Design the piece that joins an armrest to the two posts below it. The armrest is 25 mm thick and flat underneath, and nothing may pierce its top.

Measured along the arm from the middle of the chair's base, the front post's top runs from -178 to -88 mm and the rear one's from 93 to 184 mm. Both are 38 mm thick and cut to one common plane. Below its top the front post runs forward. The space between armrest and posts is free to choose, but the piece shows from the side and should be no wider than the posts.

People press on the arm with 700 N. Two people also lift the 51 kg chair by its arms, about 250 N on each. It stays outdoors, and each chair has two: 800 a year.

Pressing down mostly squeezes this piece; lifting pulls on its screws. A plain strip is enough: HDPE, 38 wide like the posts, 19 thick and 394 long, so that it covers both post tops. It is cut off from square-edged strip and drilled in a jig from both faces.

It is screwed down first, with two 5 × 50 screws into each post, 40 mm apart and 31 mm deep in the post. The armrest then covers their heads.

Four 4 × 40 screws go up into the armrest. They bite 21 mm of its 25, so the top stays whole. In lifting, each takes about 63 N. They sit at -194, -60, 0 and 60 mm, all clear of the post tops. The post runs forward under the first one, so that screw takes an offset driver. I accept that, because it holds down the armrest's front.

CAD program (CadQuery, mm):

```python
"""Arm cleat."""

from math import cos, radians, sin, tan
import cadquery as cq

THICK = 38
THIN = 19
HEAD_Y = 291
PIVOT_Z, LINK_L = 205, 170
FRONT_PIVOT_Y, FRONT_LINK_LEAN = -HEAD_Y, 19
REAR_PIVOT_Y, REAR_LINK_LEAN = 253, -10.5  # steeper than the front links, so that the chair hangs level
FRONT_LEAN = 11.5
REAR_LEAN = 9.5
ARM_Z = 545
ARM_SLOPE = 2.3
CLEAT_Y, CLEAT_L = -209, 394
CLEAT_SCREW_PITCH, ARM_SCREW_Y = 40, (-194, -60, 0, 60)  # the front one takes an offset driver
SLAT_SCREW = (4, 40)
SHORT_SCREW = (5, 50)
SCREW_PLAY = 0.5


def hang(y, lean):
    """The lower pivot, as y and z, of a link that hangs at y and leans so far rearward."""
    return y + LINK_L * sin(radians(lean)), PIVOT_Z - LINK_L * cos(radians(lean))


def post_length(lean, y, z):
    """From a post's pivot up its centre line to the cleat."""
    return (ARM_Z - z - y * tan(radians(ARM_SLOPE))) * cos(radians(ARM_SLOPE)) / cos(radians(lean - ARM_SLOPE))


def post_top(lean, y, z):
    """Where a post's centre line meets the cleat, measured along the sloping arm."""
    return (y + post_length(lean, y, z) * sin(radians(lean))) / cos(radians(ARM_SLOPE))


FRONT_HANG, REAR_HANG = hang(FRONT_PIVOT_Y, FRONT_LINK_LEAN), hang(REAR_PIVOT_Y, REAR_LINK_LEAN)
CLEAT_SCREWS = [(0, top + k * CLEAT_SCREW_PITCH / 2)
                for top in (post_top(FRONT_LEAN, *FRONT_HANG), post_top(-REAR_LEAN, *REAR_HANG)) for k in (-1, 1)]
ARM_SCREWS = [(0, -y) for y in ARM_SCREW_Y]  # seen from below, where y is reversed


cleat = (
    cq.Workplane("XY", origin=(0, CLEAT_Y, 0))
    .box(THICK, CLEAT_L, THIN, centered=(True, False, True))
    .faces(">Z").workplane(origin=(0, 0, 0))
    .pushPoints(CLEAT_SCREWS)
    .cskHole(SHORT_SCREW[0] + SCREW_PLAY, 2 * SHORT_SCREW[0], 90)
    .faces("<Z").workplane(origin=(0, 0, 0))
    .pushPoints(ARM_SCREWS)
    .cskHole(SLAT_SCREW[0] + SCREW_PLAY, 2 * SLAT_SCREW[0], 90)
)

result = cleat
```
